A tracked robot drives on solar glass, and its belts must press evenly between their wheels. A fixed slide above the lower run of the belt backs it there.

Datum: the slide's running face, at its middle.
- Belt: 90 mm wide, with nylon-faced teeth toward the slide. In its centre a rib 10 mm wide stands 4.04 mm above the tips of the teeth. Unloaded, the belt runs 0.54 mm below the running face; under load it rises against it.
- Side plates 93 mm apart hold the slide from both sides, by M5 countersunk screws 75 mm before and behind the middle, 6 mm above the running face.
- The wheels leave about 320 mm of length between them.
- Load: up to 360 N, even with the glass's edge right under it.
- Belt speed 38 m/min, in both directions, wet, with some grit. No grease, since it would reach the glass.
- 400 a year.

With no grease allowed, the material has to slide by itself. HDPE runs well on wet nylon, takes up no water and costs little as strip.

The block is 254 mm long, which backs most of the free belt and stays clear of the wheels. It fills the 93 mm between the plates, so the screws clamp without packing. A groove 11 mm wide lets the belt's rib pass with 0.5 mm to spare on each side. It is 5 mm deep, because the belt rises under load until its teeth bear on the slide. A groove of 4 mm would clear the rib just while the belt is unloaded: under load the 4.04 mm rib would meet the groove's floor 0.04 mm before the teeth reach the slide, and rub there. The 5 mm leave almost 1 mm above the rib for wear. Both ends of the running face are rounded to 8 mm, because the belt arrives from either side and a sharp edge would catch its teeth.

HDPE is soft for threads, so the M5 holes are tapped 19 mm deep. The 15.9 mm thickness leaves almost 10 mm of material above their centres. Sawing, milling and tapping need no mould.

The part in build123d (millimetres):

```python
"""Belt runner."""

from build123d import *

PITCH = {3: 0.5, 4: 0.7, 5: 0.8, 6: 1, 8: 1.25, 12: 1.75}  # ISO coarse threads
GROOVE_W = 11
RUNNER_GROOVE = 5  # deep enough for the 4.04 rib with the teeth on the running face
RUNNER_L = 254
RUNNER_T = 15.875
RUNNER_NOSE = 8
RUNNER_SCREW, RUNNER_THREAD = (75, 6), 19
PLATE_IN = 46.5
DOWN = (Align.CENTER, Align.CENTER, Align.MAX)
BOTH = (-1, 1)


def facing(point, way):
    """A place whose z points along way."""
    return Plane(point, z_dir=way).location


def corners(x, y):
    return [(i * x, j * y) for i in BOTH for j in BOTH]


def drilled(places, d, depth):
    with Locations(*places):
        Cylinder(d / 2, depth, align=DOWN, mode=Mode.SUBTRACT)


def tapped(places, d, depth):
    """Blind threads; the drill goes three pitches further."""
    drilled(places, d, depth)
    drilled(places, round(d - PITCH[d], 1), depth + 3 * PITCH[d])


with BuildPart() as runner:
    Box(RUNNER_L, RUNNER_T, 2 * PLATE_IN, align=(Align.CENTER, Align.MIN, Align.CENTER))
    fillet(runner.edges().filter_by(Axis.Z).group_by(Axis.Y)[0], RUNNER_NOSE)
    Box(RUNNER_L, 2 * RUNNER_GROOVE, GROOVE_W, mode=Mode.SUBTRACT)
    tapped([facing((x, RUNNER_SCREW[1], z), (0, 0, z)) for x, z in corners(RUNNER_SCREW[0], PLATE_IN)], 5, RUNNER_THREAD)

result = runner.part
```
